- Takes the thread of a removable M24 lifting eye (3 mm pitch, shank 58 long) inside a hollow aluminium beam.
- The eye's 45 mm collar seats on top of the beam's 12 mm top wall; this part sits against the wall's underside.
- Pull: 1,530 N straight up in use, and five times that without breaking.
- It must neither turn nor drop when the eye is out, and nothing may stand proud under the collar.
- Room, from the eye's axis: the front wall is 21 mm away, with an R3 corner under the top wall. The part goes in from behind through a window 110 wide and 66 high.
- The eye is screwed in and out at every change of rigging, often wet.
- 1,000 a year.

The wall alone would give the eye four turns of thread. A block 36 mm high gives twelve, one and a half diameters, and the 58 mm shank still passes right through it. At five times the load the thread sees 7,650 N over roughly half of π × 24 × 36, or 1,360 mm², which is under 6 MPa. So strength is ample, and I choose 7075-T6 because its harder thread stands repeated use better. It is milled from flat bar and anodised.

The pull presses the block against the wall, so its screws carry none of it. Three blind M6 threads, tapped 16 deep, take countersunk screws that stop it turning or falling. Three screws make the outline a triangle with cut corners, which is lighter than a rectangle. Its front edge is 17.5 mm from the axis, just short of where the R3 corner begins at 18. Both ends of the M24 thread are chamfered, so the eye starts easily.

The model, in CadQuery:

```python
"""Nut block. Its origin is on the eye's axis, at the block's underside; the top face meets the wall.
+y points to the beam's front wall, so NUT_BACK gives the front edge."""

import math
import cadquery as cq

PITCH = {3: 0.5, 4: 0.7, 5: 0.8, 6: 1, 8: 1.25, 10: 1.5, 24: 3}  # ISO 261 coarse
TAP_DRILL = {3: 2.5, 4: 3.3, 5: 4.2, 6: 5, 8: 6.8, 10: 8.5, 24: 21}
DRILL_POINT = 140
SMALL_EDGE = 0.5
EYE_THREAD = 24
NUT_H, NUT_NOSE, NUT_NOSE_W, NUT_BACK, NUT_FLANK = 36, 33, 12, 17.5, 30  # a triangle with cut corners
NUT_SCREW = 6
NUT_TAPPED = 16
NUT_SCREWS = [(0, -27), (21.5, 9.5), (-21.5, 9.5)]


def tan(degrees):
    return math.tan(math.radians(degrees))


def point_length(diameter):
    """Length of a drill's point."""
    return diameter / 2 / tan(DRILL_POINT / 2)


def drilled_depth(thread, tapped):
    """Depth of the tap drill under a blind thread."""
    return tapped + 3 * PITCH[thread]


def symmetric(half):
    """A whole outline from its right half."""
    return [*half, *[(-x, y) for x, y in reversed(half)]]


def blind_thread(thread, tapped):
    """The space of a blind thread and its pointed tap drill, down from the origin."""
    drill = TAP_DRILL[thread]
    depth = drilled_depth(thread, tapped)
    return (
        cq.Workplane("XZ")
        .polyline([
            (0, 0),
            (thread / 2, 0),
            (thread / 2, -tapped),
            (drill / 2, -tapped),
            (drill / 2, -depth),
            (0, -depth - point_length(drill)),
        ])
        .close()
        .revolve(360, (0, 0, 0), (0, 1, 0))
    )


NUT_WIDEST_Y = NUT_BACK - NUT_NOSE_W * math.cos(math.radians(NUT_FLANK))
NUT_HALF_W = NUT_NOSE_W / 2 + (NUT_NOSE + NUT_WIDEST_Y) * tan(NUT_FLANK)
NUT_OUTLINE = symmetric([(NUT_NOSE_W / 2, -NUT_NOSE), (NUT_HALF_W, NUT_WIDEST_Y), (NUT_HALF_W - NUT_NOSE_W / 2, NUT_BACK)])

block = (
    cq.Workplane("XY")
    .polyline(NUT_OUTLINE)
    .close()
    .extrude(NUT_H)
    .faces(">Z")
    .workplane(origin=(0, 0, NUT_H))
    .hole(EYE_THREAD)
    .edges("%CIRCLE")
    .chamfer(SMALL_EDGE)
)

screw_hole = blind_thread(NUT_SCREW, NUT_TAPPED)
for x, y in NUT_SCREWS:
    block = block.cut(screw_hole.translate((x, y, NUT_H)))

result = block
```
